- Upper half of an autopilot's case; users plug leads in from above.
- Datum: centre of the case's underside, nose toward −y, mm.
- Base: 84 long, 44 wide, rim at z = 6.8. A lip 1.2 high stands 1.05 inside its edge. Four 1.7 × 6 thread-forming screws rise from z = 4.6 at (±16, −20.5) and (±16, 27.5).
- Board: 39.4 × 79.4, top at z = 8, with 3.6 holes round those screws. This part must locate it.
  - Two tongues reach 1.2 further, into the wall: one 10 wide on the −x side at y = −12, one 16.4 wide at the tail at x = 0.
  - A USB Micro-B socket under the first tongue opens to −x. Its lip needs room 8.6 wide and 0.5 high above the base's rim.
- Sockets: 4.25 deep, tops at z = 12.05.
  - Six-way, 10.75 wide: (13.5, −35.8), (13.5, −28), and x = 0 at y = −4, 3.8, 11.6, 19.4.
  - Four-way, 8.25 wide: x = ±14.4 at those same four y.
  - Ten-way, 15.75 wide: (0, 27.4), (±10, 35.4).
- Status lights at (−14, −29).
- 4,000 a year.

Eighteen openings and four screw bosses in one thin shell make this a moulding. PC-ABS is tough and takes thread-forming screws.

The top over the sockets is at 12 mm, level with them, so a plug's latch stays within reach. Each window is 0.3 mm larger than its socket on every side. Between the rows, which are 7.8 mm apart, bars of almost 3 mm remain.

The walls are 2 mm and the top 1.3 mm. Inside the rim a recess takes the base's lip with 0.1 mm of play.

Each boss ends on the board at 8 mm and clamps it. From there a 3.4 mm spigot goes on through the board's 3.6 mm hole and locates it. The screw cuts into a 1.35 mm pilot hole that runs 0.5 mm past its tip.

Toward the nose the top ramps up to a deck at 14 mm. Both nose corners stay low, one for the two power sockets and the other with a 3.8 × 1.4 mm slot over the lights.

The part in FreeCAD (millimetres):

```python
"""Autopilot cover."""

import math
import FreeCAD as App
import Part
from FreeCAD import Vector

DRAFT, SHUT_OFF = 0.7, 4  # degrees: on moulded walls, and where the halves of a mould shut on each other
SIDES = (1, -1)
CASE_SCREW_L = 6
CASE_PILOT = 1.35
PILOT_L = 84
PILOT_W = 44
PILOT_H = 12
PILOT_CORNER = 3
PILOT_WALL, PILOT_SKIN, PILOT_SEAM, PILOT_LAP, PILOT_FILLET, PILOT_EDGE = 2, 1.3, 6.8, 1.2, 0.7, 0.8
PILOT_BOARD_T = 1.2
PILOT_SCREWS, PILOT_SCREW_Z = ((16, -20.5), (-16, -20.5), (16, 27.5), (-16, 27.5)), 4.6
PILOT_BOSS, PILOT_SPIGOT = 4.6, 3.4  # each of the cover's bosses has a spigot that locates the board
PILOT_DECK_H, PILOT_RAMP = 14, (-8.5, -15)  # ahead of the sockets the top rises to a deck, between these y
PILOT_BAY = (7.5, -21)  # both corners of the nose stay low from here on
USB_Y = -12
USB_W = 8.6
PILOT_LIGHT_AT, PILOT_LIGHT_SLOT = (-14, -29), (3.8, 1.4)  # over the status and power lights
GH_PITCH = 1.25
GH_ENDS = 4.5
GH_DEPTH = 4.25
SOCKET_ROWS, SOCKET_COLUMN = (-4, 3.8, 11.6, 19.4), 14.4
PILOT_SOCKETS = {  # name: ways, x, y
    "POWER1": (6, 13.5, -35.8), "POWER2": (6, 13.5, -28),
    **{name: (6, 0, y) for name, y in zip(("TELEM1", "TELEM2", "UART4", "SPI"), SOCKET_ROWS)},
    **{name: (4, SOCKET_COLUMN, y) for name, y in zip(("CAN1", "CAN2", "I2C", "ADC"), SOCKET_ROWS)},
    **{name: (4, -SOCKET_COLUMN, y) for name, y in zip(("RC", "PPM", "SBUS", "CAPTURE"), SOCKET_ROWS)},
    "GPS": (10, 0, 27.4), "MAIN": (10, 10, 35.4), "AUX": (10, -10, 35.4)}


def tan(degrees):
    return math.tan(math.radians(degrees))


def outline(points, radius, z, inset=0):
    """A convex, counterclockwise polygon with rounded corners, at height z and drawn in by inset."""
    corners = [Vector(x, y, z) for x, y in points]
    arcs = []
    for i, corner in enumerate(corners):
        before = (corner - corners[i - 1]).normalize()
        after = (corners[(i + 1) % len(corners)] - corner).normalize()
        n1, n2 = Vector(before.y, -before.x, 0), Vector(after.y, -after.x, 0)
        centre = corner - (n1 + n2) * (radius / (1 + n1.dot(n2)))
        middle = (n1 + n2).normalize()
        arcs.append([centre + n * (radius - inset) for n in (n1, middle, n2)])
    edges = []
    for i, arc in enumerate(arcs):
        edges.append(Part.Arc(*arc).toShape())
        edges.append(Part.LineSegment(arc[2], arcs[(i + 1) % len(arcs)][0]).toShape())
    return Part.Wire(edges)


def rectangle(width, length, radius, at=(0, 0)):
    """The corner points and corner radius of a rectangle."""
    (x, y), u, v = at, width / 2, length / 2
    return [(x - u, y - v), (x + u, y - v), (x + u, y + v), (x - u, y + v)], radius


def pin(diameter, start, end, at=(0, 0), angle=DRAFT):
    """A round core or boss along z, of that diameter at start, narrowing toward end."""
    length = abs(end - start)
    base, way = Vector(at[0], at[1], start), Vector(0, 0, end - start)
    if not angle:
        return Part.makeCylinder(diameter / 2, length, base, way)
    return Part.makeCone(diameter / 2, diameter / 2 - length * tan(angle), length, base, way)


def drafted(sketch, start, end, angle=DRAFT):
    """A sketch (points, corner radius) drawn along z from start to end, narrowing as it goes."""
    near = outline(*sketch, start)
    if not angle:
        return Part.Face(near).extrude(Vector(0, 0, end - start))
    far = outline(*sketch, end, abs(end - start) * tan(angle))
    return Part.makeLoft([near, far], True, True)


PILOT_BOARD_TOP = PILOT_SEAM + PILOT_BOARD_T


def gh_width(ways):
    return (ways - 1) * GH_PITCH + GH_ENDS


def pilot_outline(inset=0):
    x, y, corner = PILOT_W / 2 - inset, PILOT_L / 2 - inset, max(PILOT_CORNER - 0.6 * inset, 1)
    half = [(x - corner, -y), (x, corner - y), (x, y - corner), (x - corner, y)]
    return [*half, *((-u, -v) for u, v in half)], 2.2 - inset / 2


def pilot_steps(grow):
    """All that lies above the sockets' field, the ramp to the deck and the two low corners at the nose; grown by the skin, it bounds the room inside."""
    (x, y), low, high = PILOT_BAY, PILOT_H - grow, PILOT_DECK_H + 1
    foot, head = (v - grow / 6 for v in PILOT_RAMP)
    end = head + (head - foot) / 2
    side = [(PILOT_L, low), (foot, low), (end, high - grow), (end, high + 1), (PILOT_L, high + 1), (PILOT_L, low)]
    ramp = Part.Face(Part.makePolygon([Vector(-PILOT_W, v, z) for v, z in side])).extrude(Vector(2 * PILOT_W, 0, 0))
    bend = [e for e in ramp.Edges if e.CenterOfMass.distanceToPoint(Vector(0, foot, low)) < 0.01]
    ramp = ramp.makeFillet(6 + grow, bend)
    return [ramp, *(drafted(rectangle(30, 30, 1 + grow, (s * (x - grow + 15), y + grow - 15)), low, high, -3) for s in SIDES)]


def pilot_windows():
    return [drafted(rectangle(gh_width(ways) + 0.6, GH_DEPTH + 0.6, 0.3, (x, y)), PILOT_H + 1, PILOT_BOARD_TOP, 0) for ways, x, y in PILOT_SOCKETS.values()]


def pilot_top(wall, skin, radius):
    """The cover's body, or the room in it, rounded where its sides meet the stepped top."""
    body = drafted(pilot_outline(wall), PILOT_SEAM, PILOT_DECK_H - skin, 1)
    for step in pilot_steps(skin):
        body = body.cut(step)
    sides = [face for face in body.Faces if face.BoundBox.ZMin < PILOT_SEAM + 0.01]
    # the upper edges of the sides, without the steep ones at the ends of the steps
    rim = [e for side in sides for e in side.Edges
           if e.BoundBox.ZMin > PILOT_SEAM + 1 and e.BoundBox.ZLength < e.Length / 2]
    return body.makeFillet(radius, rim)


def pilot_cover_room():
    room = pilot_top(PILOT_WALL, PILOT_SKIN, PILOT_FILLET)
    room = room.fuse(drafted(pilot_outline(PILOT_WALL / 2 - 0.05), PILOT_SEAM, PILOT_SEAM + PILOT_LAP + 0.1, 0)).removeSplitter()
    room = room.cut([pin(PILOT_BOSS, PILOT_DECK_H, PILOT_BOARD_TOP, at) for at in PILOT_SCREWS])
    room = room.cut([pin(PILOT_SPIGOT, PILOT_BOARD_TOP, PILOT_SEAM + 0.1, at) for at in PILOT_SCREWS])
    lip = drafted(rectangle(4, USB_W, 0.3, (1.4 - PILOT_W / 2, USB_Y)), PILOT_SEAM, PILOT_SEAM + 0.5, SHUT_OFF)  # room for the USB socket's lip
    return room.fuse(lip).removeSplitter()


cover = pilot_top(0, 0, PILOT_EDGE)
cover = cover.cut(pilot_cover_room())
cover = cover.cut([pin(CASE_PILOT, PILOT_SEAM, PILOT_SCREW_Z + CASE_SCREW_L + 0.5, at, 0) for at in PILOT_SCREWS])
cover = cover.cut([*pilot_windows(), drafted(rectangle(*PILOT_LIGHT_SLOT, 0.6, PILOT_LIGHT_AT), PILOT_H + 1, PILOT_BOARD_TOP, 0)])

result = cover.removeSplitter()
Part.show(result)
```
